- Carries three computers upright inside a service robot, so that they come out together through the open back.
- Heights are from the floor, widths from the robot's middle.
- It is screwed from behind to two flat steel rails, each 20 high, at heights 499 and 600. Each rail has M4 threads at ±45.
- The frame's tubes leave 155 between them.
- Two fans on a bracket hang behind its top, down to 686. An advertising player and an amplifier stand behind its foot, up to 426. All of these come off before it is drawn out.
- Units, width x height, with the level of their middle: 144 x 66 at 446; 120 x 60 at 549; 144 x 100 at 672. Each has four M3 holes, 5 in from its edges, and is screwed on from behind.
- Together they weigh 1.1 kg. Loads are driving over sills and rides in a van.
- Indoors, with warm air rising past. 200 a year.

A flat plate is enough, because rails and units all offer flat faces. It is laser cut from 3 mm aluminium with no bend. At 150 x 320 it weighs 0.39 kg, where steel would weigh 1.1 kg, as much as the computers themselves. Aluminium also needs no paint in dry air.

The width of 150 covers the widest unit by 3 on each side and leaves 2.5 to each tube. The plate runs from 408 to 728, just past the lowest and highest unit.

The rails lie level with the gaps between the units. The four rack screws therefore stay in reach of a straight key with every computer fitted. Their holes are 5.5 for M4, which allows 0.75 each way for rails welded into a frame.

Twelve holes of 4.2 take M3 clinch nuts. The nuts stand out on the front, above and below the rails, so the plate still lies flat on them.

The model, in CadQuery:

```python
"""Rack. Carries the computers; it is screwed to its rails from behind. Drawn lying flat: y is the height from the floor, and the front faces +z."""

import cadquery as cq

SHEET = 3
SHELL_HOLE = 5.5
NUT_HOLE = {3: 4.2, 4: 5.4, 5: 6.4}  # for self-clinching nuts
RACK_W = 150
RACK_ZS = (408, 728)
RACK_SCREW_X = 45
RAIL_ZS = (499, 600)
NAVIGATOR, CONTROLLER, COMPUTER = ((144, 66, 40), 446), ((120, 60, 22), 549), ((144, 100, 32), 672)  # on the rack: size, height of the middle
SIDES = (-1, 1)


def pair(x, *rest):
    return [(side * x, *rest) for side in SIDES]


def four(width, length, x=0, y=0):
    return [(x + a * width / 2, y + b * length / 2) for a in SIDES for b in SIDES]


RACK_SCREWS = [p for z in RAIL_ZS for p in pair(RACK_SCREW_X, z)]


def unit_holes(size):
    return four(size[0] - 10, size[1] - 10)


RACK_HOLES = [(x, y + z) for size, z in (NAVIGATOR, CONTROLLER, COMPUTER) for x, y in unit_holes(size)]

rack = (
    cq.Workplane("XY", origin=(0, RACK_ZS[0], 0))
    .box(RACK_W, RACK_ZS[1] - RACK_ZS[0], SHEET, centered=(True, False, False))
    .edges("|Z")
    .fillet(4)
    .faces(">Z")
    .workplane(origin=(0, 0, 0))
    .pushPoints(RACK_HOLES)
    .hole(NUT_HOLE[3])
    .pushPoints(RACK_SCREWS)
    .hole(SHELL_HOLE)
)

result = rack
```
